When the underwater vehicle jams, it is hauled out by an 8 mm rope tied to this eye, with 450 N straight back or straight up. The eye stands on the aft face of a vertical 10 mm plate, which is the datum. Two M5 × 30 countersunk screws come through that plate from the front, 32 mm either side of the middle. Bolt washers on the plate begin 46 mm from the middle. Above, the ballast tank overhangs 27 mm aft of the plate, and a rope pulling upward should pass behind it. It lives in fresh water; five a year.

The upward pull sets the shape, because the rope has to clear the tank's 27 mm overhang. The eye is therefore 49 mm long, with the inner face of its end limb at 34 mm.

That puts 450 N at a lever of 41.5 mm, or 18,700 N mm. The two roots, each 22 mm wide and 15 mm thick, see 11 MPa. Each screw takes about 1.2 kN in 20 mm of thread, some 8 MPa of shear. Pulled straight back, the 15 × 15 mm limb sees at most 13 MPa as a simple beam. PVC yields near 50 MPa and does not corrode.

The roots flare out to 45 mm from the middle, just inside the washers, where the bending is greatest. The corners are rounded in plan, but the limb's long edges stay square, so the rope must be watched for chafe there. The outline is routed from 15 mm plate and the two ends are tapped in a jig.

The model, in build123d:

```python
"""Rope eye."""

from collections import namedtuple
from math import radians, tan
from build123d import *

X = Vector(1, 0, 0)
SIDES = (-1, 1)  # port, starboard
M5 = (5, 0.8, 4.2)
EYE_T = 15
EYE_L = 49
EYE_HALF = 41
EYE_ROOT = 18
EYE_LIMB = 15
EYE_STRAIGHT = 24
EYE_TIP = 13
EYE_FLARE = 4  # each root blends outward into the bracket
Bore = namedtuple("Bore", "at along d depth thread thread_depth sink", defaults=(None, 0, 0))


def tapped(at, along, thread, length, depth=None):
    """A tapped hole; it is drilled three pitches past the thread unless a depth is given."""
    return Bore(Vector(at), Vector(along), thread[2], depth or length + 3 * thread[1], thread, length)


def drill(holes, point=118):
    """Cuts drilled, countersunk and tapped holes from the part that is being built."""
    for h in holes:
        r = h.d / 2
        points = [(0, 0), (h.sink / 2, 0), (r, h.sink / 2 - r)] if h.sink else [(0, 0), (r, 0)]
        if h.thread:
            points = [(0, 0), (h.thread[0] / 2, 0), (h.thread[0] / 2, h.thread_depth), (r, h.thread_depth)]
        points += [(r, h.depth), (0, h.depth + r * tan(radians(90 - point / 2)))]
        plane = Plane(h.at, z_dir=h.along)
        revolve(section(points).moved(plane.location), Axis(h.at, h.along), mode=Mode.SUBTRACT)


def section(points):
    """A half section in the XZ plane, from (radius, z) points."""
    with BuildSketch(Plane.XZ) as s:
        with BuildLine():
            Polyline(*points, close=True)
        make_face()
    return s.sketch


def outline(corners, plane=Plane.XY):
    """A polygon through (x, y) or (x, y, radius) corners."""
    with BuildSketch(plane) as s:
        with BuildLine():
            Polyline(*[c[:2] for c in corners], close=True)
        face = make_face()
        if face.faces()[0].normal_at().Z < 0:
            raise ValueError("corners run anticlockwise")
        for c in corners:
            if len(c) > 2 and c[2]:
                fillet(s.vertices().sort_by_distance((c[0], c[1], 0))[0], c[2])
    return s.sketch


EYE_SCREW_Y = EYE_HALF - EYE_ROOT / 2
EYE_HOLES = [tapped((0, side * EYE_SCREW_Y, EYE_T / 2), X, M5, 21.5) for side in SIDES]


def eye_outline():
    inner, deep = EYE_HALF - EYE_ROOT, EYE_L - EYE_LIMB
    root = [(2 * EYE_FLARE, EYE_HALF, 16), (0, EYE_HALF + EYE_FLARE)]
    half = [(0, inner), (EYE_STRAIGHT - 2, inner, 14), (deep, EYE_TIP - 5, 9)], [(EYE_L, EYE_TIP + 2, 20), (EYE_STRAIGHT + 4, EYE_HALF, 28), *root]
    other = [[(c[0], -c[1], *c[2:]) for c in part[::-1]] for part in half]
    return outline([*other[1], *half[1], *half[0], *other[0]])


sketch = eye_outline()
t = EYE_T
holes = EYE_HOLES

with BuildPart() as p:
    extrude(sketch, t)
    drill(holes)

result = p.part
```
